Fixed ring in front of a turning knob. It keeps the knob on, carries its lock screw and shows the zero. Datum: a shoulder on the fixed neck; plus is toward the flange.

- Neck: Ø15.98 on the plus side, Ø14.98 on the minus side, with a flat 7.7 from the axis and 3 wide, centred at +2.
- Zero: 55° from the neck's flat, clockwise seen from the flange.
- Knob: Ø34, front face at -0.8. Its lip has a 19.5 bore and its inner face at -2.1; behind it is a room of Ø22.4.
- Under the lip: a washer 1 thick, bore 19.2, carried by a spiral ring for a 19 mm shaft (0.45 thick, 18.4 bore).
- Knob bearing: face at -4.5, inner ring Ø17.7 outside. The knob may float 0.1.
- Lock screw: M3 x 8, head Ø12, pressing 500 N on the knob's front face.
- Twist: 1 Nm. Bake: 250 °C.
- Yearly need: 300.

The lock's 500 N should stay inside this part, so a boss reaches through the knob's lip and carries the ring and washer behind it. The boss is Ø19 with a groove 0.3 deep. The groove wall sees 500 / 17.6 = 28 MPa on average. The boss stops 0.1 short of the bearing's inner ring, which sets the knob's float.

I turn it from 303 bar, which cuts and taps easily. The bore steps from 16 to 15 and seats on the neck's shoulder. The visible ring is Ø34 to match the knob and 5 long, which gives the lock screw ten M3 threads. That screw sits at 14.3 radius, so its head clears the neck by 0.3.

A radial M3 hole lines up with the neck's flat for a set screw. The index is a fine engraved line along the rim, 10° from the lock screw.

The model, in OpenSCAD:

```openscad
// Collar. The datum, the neck's shoulder, is at z = 40.5 (NECK_Z); plus is +z. The neck's flat faces +y.

$fn = 192;

EDGE = 0.3;
LEAD = 0.2;
M3 = 3;
END_PLAY = 0.1;
CORNER = 0.15;
THIMBLE_D = 34;
CAP_H = 7;
THIMBLE_H = 32.7;
SEAM = 0.1;
THIMBLE_TOP = CAP_H + THIMBLE_H;
COLLAR_Z = 40;
COLLAR_H = 5;
MOUTH = 0.7;
TICK_DEPTH = 0.12;
INDEX_ANGLE = 35;
LOCK_R = 14.3;
LOCK_ANGLE = 45;
SET_Z = COLLAR_Z + COLLAR_H / 2;
THIMBLE_BEARING = [15, 24, 5];  // 6802
THIMBLE_BEARING_Z = 31;
RING_GROOVE_W = 0.5;
BOSS_RING = [18.4, 21.4];
NECK_D = 16;
NECK_Z = COLLAR_Z + 0.5;
LIP_Z = THIMBLE_TOP - 1.3;
BRAKE_ROOM_Z = THIMBLE_BEARING_Z + THIMBLE_BEARING[2];
BOSS_D = 19;
BOSS_END_D = 17.5;
BOSS_Z = BRAKE_ROOM_Z + END_PLAY;
BRAKE_T = 1;
BRAKE_Z = LIP_Z - BRAKE_T;

bore = THIMBLE_BEARING[0];
top = COLLAR_Z + COLLAR_H;
eps = 0.01;

// Half section through (diameter, z) corners, to revolve about Z.
module outline(corners) {
    polygon([for (c = corners) [c[0] / 2, c[1]]]);
}

module body() {
    rotate_extrude()
        outline([
            // boss, with the groove for its ring
            [bore + 2 * SEAM, BOSS_Z],
            [BOSS_END_D, BOSS_Z],
            [BOSS_END_D, BOSS_Z + LEAD],
            [BOSS_D, BOSS_Z + LEAD],
            [BOSS_D, BRAKE_Z - RING_GROOVE_W],
            [BOSS_RING[0], BRAKE_Z - RING_GROOVE_W],
            [BOSS_RING[0], BRAKE_Z],
            [BOSS_D, BRAKE_Z],
            [BOSS_D, COLLAR_Z],
            // rim
            [THIMBLE_D - 2 * SEAM, COLLAR_Z],
            [THIMBLE_D, COLLAR_Z + SEAM],
            [THIMBLE_D, top - EDGE],
            [THIMBLE_D - 2 * EDGE, top],
            // neck and bore
            [NECK_D + 2 * MOUTH, top],
            [NECK_D, top - MOUTH],
            [NECK_D, NECK_Z],
            [bore + 2 * CORNER, NECK_Z],
            [bore, NECK_Z - CORNER],
            [bore, BOSS_Z + SEAM]
        ]);
}

difference() {
    body();

    // lock screw
    rotate([0, 0, LOCK_ANGLE])
        translate([LOCK_R, 0, COLLAR_Z - eps])
            cylinder(d = M3, h = COLLAR_H + 2 * eps);

    // set screw
    translate([0, 0, SET_Z])
        rotate([-90, 0, 0])
            cylinder(d = M3, h = THIMBLE_D);

    // index tick
    rotate([0, 0, INDEX_ANGLE])
        translate([THIMBLE_D / 2, 0, COLLAR_Z - eps])
            cylinder(r = TICK_DEPTH, h = COLLAR_H + 2 * eps, $fn = 4);
}
```
